One shaft takes a servo motor's torque, 7.2 N m and about 25 N m in a stop, to two gears deep inside a robot reducer at up to 3,000 rpm; 1,500 a year. With its motor end at 0, the motor's 24 mm shaft and 8 × 7 mm key reach in to 51.5, a clamp ring of 28 mm bore, notched to clear the key, with a 3 mm cross pin grips from 0 to 14, a 38 mm seal lip runs between 20.5 and 27.5, and ball bearings of 40 mm bore sit at 33.5 (12 wide, fitted from the motor end) and 49.5 (15 wide). The two 32-tooth gears, module 1.5 with shift −0.3, stand at 36 mm centres from 136 to 144, a lid closes at 146.5, and the pinion end enters through a 28.5 mm opening.

At 36 mm centres the mating gears call for 16 teeth with a shift of +0.3. The pinion is then 27.9 mm across, which just passes the 28.5 mm opening, so it can be one piece with the shaft. I turn it from 16MnCr5 and hob the teeth; pinion, seats and seal track are hardened.

The motor end stays soft. Its thin sleeve, 27.97 mm outside, is split by the keyway and an opposite 1.5 mm slit, so the clamp ring can close it. A 3.3 mm hole takes the ring's pin.

The seal track is 38 mm, so the 40 mm bearing passes over it without scratching it. A 46 mm collar between the bearings gives both a shoulder, and circlip grooves hold their far sides.

The motor bore is 52.5 mm deep, 1 mm more than the longest shaft needs. A 26 mm stem runs to a 20 mm neck where the hob runs out, and the pinion's end is chamfered to lead it into mesh.

The model, in build123d:

```python
"""Input shaft."""

import math
from build123d import *

EDGE, LEAD = 1, 0.5  # chamfers on outer edges, and on seats and holes
FIT = 0.01  # a k5 seat over the bore of its bearing
SLIP = 0.03  # a sleeve under its bore
RELIEF_W, RELIEF = 2, 0.4  # run-out groove at a ground shoulder
POINT = 140  # drill point
PLATE_T = 27.5
BOSS_H = 1
ACCESS_Z = 20.5
SPACER_T = 5
RIBBED_H = 35.5
CONE_H = 18
HOUSING_FLANGE_T = 21.5
FLANGE_LOW = RIBBED_H + CONE_H
HOUSING_H = FLANGE_LOW + HOUSING_FLANGE_T
LAND_LOW = 1.5
LAND_W = 22
FIXED = (40, 68, 15)
FLOATING = (40, 62, 12)
CONE_W = 11
WASHER = (16.2, 33, 1)
INPUT_SEAL = (38, 52, 7)
SHAFT_CLIP = (1.75, 37.5, 1.85, 6, 4.4, 2.5, 5.6)
MODULE = 1.5
PINION_TEETH = 16
SHIFT = 0.3
BACKLASH = 0.03
PLANET_W = 8
PINION_W = 9
PLANET_HUB_H = 5.5
CONE_BACK = LAND_W / 2 + WASHER[2]  # along the shaft that carries a mating gear, from that shaft's middle
JOURNAL_END = CONE_BACK + CONE_W
PLANET_LOW = JOURNAL_END + PLANET_HUB_H
MOTOR_SHAFT_D, MOTOR_SHAFT_ROOM, KEY_W, KEY_REACH = 24, 66, 8, 15.3
CHIP_ROOM_D, CHIP_ROOM_W = 31.5, 4
CLAMP_BORE = 28
CLAMP_W = 14
SLIT = 1.5
CLAMP_PIN_HOLE = 3.3
SEAL_NOSE_D, SEAL_NOSE_L, TRACK_L, SHAFT_COLLAR_D, SHAFT_COLLAR_W, SHAFT_EDGE = 35, 4.5, 9.5, 46, 4, 6
STEM_D, HOB_NECK_D, HOB_NECK_L, CENTRE_HOLE_DEPTH = 26, 20, 15, 3
Z_SPACER = PLATE_T + BOSS_H
Z_HOUSING = Z_SPACER + SPACER_T
Z_CASE = Z_HOUSING + HOUSING_H
Z_HOLD = Z_CASE + LAND_LOW
Z_CRANK = Z_HOLD + LAND_W / 2
Z_SHAFT = ACCESS_Z - CLAMP_W / 2
Z_FIXED = 63  # motor side of the 15 mm wide bearing; all Z_ sizes count from the motor's mounting face, 13.5 before this part's z = 0
Z_PINION = Z_CRANK + PLANET_LOW - (PINION_W - PLANET_W) / 2
SHAFT_L = Z_PINION + PINION_W - Z_SHAFT
STANDING = (Align.CENTER, Align.CENTER, Align.MIN)
HANGING = (Align.CENTER, Align.CENTER, Align.MAX)


def polar(radius, angle):
    return radius * math.cos(math.radians(angle)), radius * math.sin(math.radians(angle))


def section(*corners):
    """Half the section of a round piece, from corners (diameter, z) or (diameter, z, chamfer)."""
    with BuildSketch(Plane.XZ) as half:
        Polygon(*[(d / 2, z) for d, z, *_ in corners], align=None)
        for d, z, size in (corner for corner in corners if len(corner) == 3):
            chamfer(half.vertices().sort_by_distance((d / 2, z, 0))[0], size)
    return half.sketch


def point_length(d):
    return d / 2 / math.tan(math.radians(POINT / 2))


def centre_hole():
    """The room of a 60 degree centre hole under z = 0."""
    with BuildPart() as room:
        Cone(0, CENTRE_HOLE_DEPTH * math.tan(math.radians(30)), CENTRE_HOLE_DEPTH, align=HANGING)
    return room.part


def flank(module, teeth, shift, backlash, low, high, steps=5):
    """An involute flank of 20 degrees from radius low to high, as (radius, degrees from the tooth's middle)."""
    angle = math.radians(20)
    base = module * teeth / 2 * math.cos(angle)
    half = (math.pi / 2 + 2 * shift * math.tan(angle) - backlash / module) / teeth + math.tan(angle) - angle
    first, last = (math.sqrt(max((r / base) ** 2 - 1, 0)) for r in (low, high))
    rolls = [first + (last - first) * k / steps for k in range(steps + 1)]
    return [(base * math.hypot(1, t), math.degrees(half - t + math.atan(t))) for t in rolls]


def toothed(module, teeth, shift, backlash, root=None, tip=None):
    """The outline of a gear or spline with a tooth on +x."""
    root, tip = root or module * (teeth / 2 - 1.25 + shift), tip or module * (teeth / 2 + 1 + shift)
    side, step = flank(module, teeth, shift, backlash, root, tip), 360 / teeth
    foot, top = side[0][1], side[-1][1]
    with BuildSketch() as outline:
        with BuildLine():
            for middle in (k * step for k in range(teeth)):
                for way in (-1, 1):
                    Spline(*[polar(r, middle + way * a) for r, a in side])
                    if side[0][0] > root + 0.01:
                        Line(polar(root, middle + way * foot), polar(side[0][0], middle + way * foot))
                CenterArc((0, 0), tip, middle - top, 2 * top)
                CenterArc((0, 0), root, middle + foot, step - 2 * foot)
        make_face()
    return outline.sketch


def plain_ring(bore, outside, width):
    with BuildPart() as ring:
        Cylinder(outside / 2, width, align=STANDING)
        Hole(bore / 2)
    return ring.part


SHAFT_D = FIXED[0] + FIT
TRACK_LOW = CLAMP_W + SEAL_NOSE_L
TRACK_TOP = TRACK_LOW + TRACK_L
SHAFT_COLLAR_LOW, SHAFT_COLLAR_TOP = Z_FIXED - SHAFT_COLLAR_W - Z_SHAFT, Z_FIXED - Z_SHAFT
SHAFT_GROOVES = (SHAFT_COLLAR_LOW - FLOATING[2] - SHAFT_CLIP[2], SHAFT_COLLAR_TOP + FIXED[2])
SHAFT_STEP = SHAFT_COLLAR_TOP + FIXED[2] + SHAFT_EDGE
SHAFT_BORE_L = MOTOR_SHAFT_ROOM - Z_SHAFT
PINION_LOW = SHAFT_L - PINION_W
PINION_D = MODULE * (PINION_TEETH + 2 + 2 * SHIFT)
SHAFT_SLIT_L = CLAMP_W - LEAD

sleeve, neck = CLAMP_BORE - SLIP, PINION_LOW - HOB_NECK_L
with BuildPart() as shaft:
    revolve(section((MOTOR_SHAFT_D, 0, LEAD), (sleeve, 0, LEAD), (sleeve, CLAMP_W), (SEAL_NOSE_D, CLAMP_W), (INPUT_SEAL[0], TRACK_LOW),
                    (INPUT_SEAL[0], TRACK_TOP), (SHAFT_D, TRACK_TOP + EDGE), (SHAFT_D, SHAFT_COLLAR_LOW),
                    (SHAFT_COLLAR_D, SHAFT_COLLAR_LOW), (SHAFT_COLLAR_D, SHAFT_COLLAR_TOP), (SHAFT_D, SHAFT_COLLAR_TOP), (SHAFT_D, SHAFT_STEP, EDGE),
                    (STEM_D, SHAFT_STEP), (STEM_D, neck - (STEM_D - HOB_NECK_D)), (HOB_NECK_D, neck), (HOB_NECK_D, PINION_LOW), (0, PINION_LOW),
                    (0, SHAFT_BORE_L + point_length(MOTOR_SHAFT_D - 1)), (MOTOR_SHAFT_D - 1, SHAFT_BORE_L), (MOTOR_SHAFT_D, SHAFT_BORE_L)), Axis.Z)
    extrude(Pos(0, 0, PINION_LOW) * toothed(MODULE, PINION_TEETH, SHIFT, BACKLASH), PINION_W, dir=(0, 0, 1))
    revolve(section((PINION_D - 2 * EDGE, SHAFT_L), (PINION_D + 2 * EDGE, SHAFT_L), (PINION_D + 2 * EDGE, SHAFT_L - 2 * EDGE)), Axis.Z, mode=Mode.SUBTRACT)  # leads the teeth into mesh
    with Locations((0, 0, SHAFT_L)):
        add(centre_hole(), mode=Mode.SUBTRACT)
    for z in SHAFT_GROOVES:
        with Locations((0, 0, z)):
            add(plain_ring(SHAFT_CLIP[1], SHAFT_COLLAR_D, SHAFT_CLIP[2]), mode=Mode.SUBTRACT)
    with Locations((0, 0, SHAFT_COLLAR_LOW - RELIEF_W), (0, 0, SHAFT_COLLAR_TOP)):
        add(plain_ring(FIXED[0] - 2 * RELIEF, SHAFT_COLLAR_D, RELIEF_W), mode=Mode.SUBTRACT)
    with Locations((0, 0, SHAFT_BORE_L)):
        Cylinder(CHIP_ROOM_D / 2, CHIP_ROOM_W, align=HANGING, mode=Mode.SUBTRACT)
    Box(KEY_REACH, KEY_W, SHAFT_BORE_L, align=(Align.MIN, Align.CENTER, Align.MIN), mode=Mode.SUBTRACT)
    Box(CLAMP_BORE, SLIT, SHAFT_SLIT_L, align=(Align.MAX, Align.CENTER, Align.MIN), mode=Mode.SUBTRACT)
    with Locations(Pos(0, CLAMP_BORE / 2, CLAMP_W / 2) * Rot(-90, 0, 0)):
        Hole(CLAMP_PIN_HOLE / 2, CLAMP_BORE / 2)

result = shaft.part
```
